In a stamping die, a replaceable insert in the sprung clamping plate must guide two slim punches that pierce 20 x 0.5 mm brass strip.

- Window: x 28, y 34, 18 mm deep, corners R2. Datum: its middle, at the strip face. Behind the middle of each y end, under a backing plate: 10 mm round recess, 4 mm deep.
- Punches at (8.5, 7) and (-7.4, 7): points 1.5 and 1.3 mm, 8 mm long; 3 mm shanks, 31.5 mm out of their holder, in which they float 0.03 mm a side. Tips travel from 1.5 mm inside the face to 2 mm outside. Die gap 0.035 mm a side.
- Sensing pin at (8.5, -9): 1.3 mm for at least 11 mm above the face, then 3 mm.
- Sprung pilot at (8.5, -1): 1.48 mm, 4 mm head.
- Strip guides, 5 mm high, notched to suit, leave y 1 to 15 free. Screw heads on them at (±17, -16): 7 mm across, 4 mm high.
- Clamping force 3.5 kN; light oil; 20 a year.

Held fast, a 3 mm steel shank standing 31.5 mm free has a side stiffness of 3EI/L³, about 80 N/mm. Less than 3 N would use up the 0.035 mm die gap, and the float in the holder can take 0.03 mm of it with no force at all, so the insert has to hold the points themselves.

Each point runs in a hole with 0.015 mm a side, 3.5 mm long. With the tip drawn back 1.5 mm, 2 mm of it is still guided. Behind that a 3.3 mm bore clears the shank. The sensing pin has a 1.35 mm hole and the pilot a 1.5 mm one, both 9 mm long.

Where the guides leave room, a pad 12 mm long crosses the strip.  Around the pads the face is milled 7 mm deep to clear the guides.

D2 at 56 HRC resists wear in the holes. Holes and outline are wire-cut after hardening, the outline with 0.003 mm a side. A lug at each end, trapped by the backing plate, keeps the insert in. The wire has to go round the lugs, so the 8 mm wide piece of end face below each is ground flush afterwards.

The model, in CadQuery:

```python
"""Piercing stripper insert.

z = 0 is the strip face, and z runs up to the backing plate.
y is counted along the whole die: the window's middle, the brief's datum, is at y = 105.
"""

import cadquery as cq

ROOT_R = 0.5
STRIPPER_T = 18
FEED = 8
PUNCH_PLAY = 0.015
CARRIER_X, PIERCE_Y, SENSE_Y = 8.5, 14 * FEED, 12 * FEED
PILOT_HOLE, DETENT_HOLE = 1.5, 1.3
PIERCED = {(CARRIER_X, PIERCE_Y): PILOT_HOLE, (-7.4, PIERCE_Y): DETENT_HOLE}
PILOTS = [(CARRIER_X, 13 * FEED)]
SENSOR = (CARRIER_X, SENSE_Y)
HEEL_H = 4
POINT_GUIDE = 3.5
SHANK_PASS = 3.3
PILOT_GUIDE = 9
PILOT_SEAT = 4.5
INSERT_R, INSERT_PLAY = 2, 0.003  # a side; the wire skims each insert to its measured window
GUIDE_SCREW_X = 17
GUIDE_SCREWS = [(-GUIDE_SCREW_X, 89), (GUIDE_SCREW_X, 89)]
CHANNEL_X = 23
CHANNEL_Y = (84, 126)  # runs out past both ends of the insert
CHANNEL_DEEP = 7
CHANNEL_R = 1.6
PADS = [
    (-1, 1, 0, 170),  # ribs
    (-CHANNEL_X, CHANNEL_X, 107, 119),  # bridges
    (-7, 7, 119, 135), (-1, 11, 93, 107),  # piercing and piloting
]
INSERT_ENDS = (88, 122)
STRIPPER_INSERT_W = 28
LUG_W = 8
LUG_OUT = 2
HEAD_RELIEF_D = 8
HEAD_RELIEF = 10
SENSE_GUIDE = 1.35


def holes(places, d, z0, z1):
    return cq.Workplane("XY", origin=(0, 0, z0)).pushPoints(places).circle(d / 2).extrude(z1 - z0)


def block(x0, x1, y0, y1, height):
    return cq.Workplane("XY").box(x1 - x0, y1 - y0, height, centered=False).translate((x0, y0, 0))


def channel():
    """A room above z = 0, with its roots rounded for the quench."""
    room = block(-CHANNEL_X, CHANNEL_X, *CHANNEL_Y, CHANNEL_DEEP)
    for pad in PADS:
        room = room.cut(block(*pad, CHANNEL_DEEP))
    return room.edges("|Z").fillet(CHANNEL_R).faces(">Z").edges().fillet(ROOT_R)


y0, y1 = INSERT_ENDS
body = (
    block(
        -STRIPPER_INSERT_W / 2 + INSERT_PLAY, STRIPPER_INSERT_W / 2 - INSERT_PLAY,
        y0 + INSERT_PLAY, y1 - INSERT_PLAY, STRIPPER_T,
    )
    .edges("|Z").fillet(INSERT_R)
    .cut(channel())
    .cut(holes(GUIDE_SCREWS, HEAD_RELIEF_D, 0, HEAD_RELIEF))
    .cut(holes(PILOTS, PILOT_HOLE, 0, PILOT_GUIDE))
    .cut(holes(PILOTS, PILOT_SEAT, PILOT_GUIDE, STRIPPER_T))
)

lugs = (
    cq.Workplane("XY", origin=(0, 0, STRIPPER_T - HEEL_H))
    .pushPoints([(0, y) for y in INSERT_ENDS])
    .rect(LUG_W, 2 * LUG_OUT)
    .extrude(HEEL_H)
)
body = body.union(lugs)

for place, d in PIERCED.items():
    body = body.cut(holes([place], d + 2 * PUNCH_PLAY, 0, POINT_GUIDE))

result = (
    body.cut(holes(list(PIERCED), SHANK_PASS, POINT_GUIDE, STRIPPER_T))
    .cut(holes([SENSOR], SENSE_GUIDE, 0, PILOT_GUIDE))
    .cut(holes([SENSOR], SHANK_PASS, PILOT_GUIDE, STRIPPER_T))
)
```
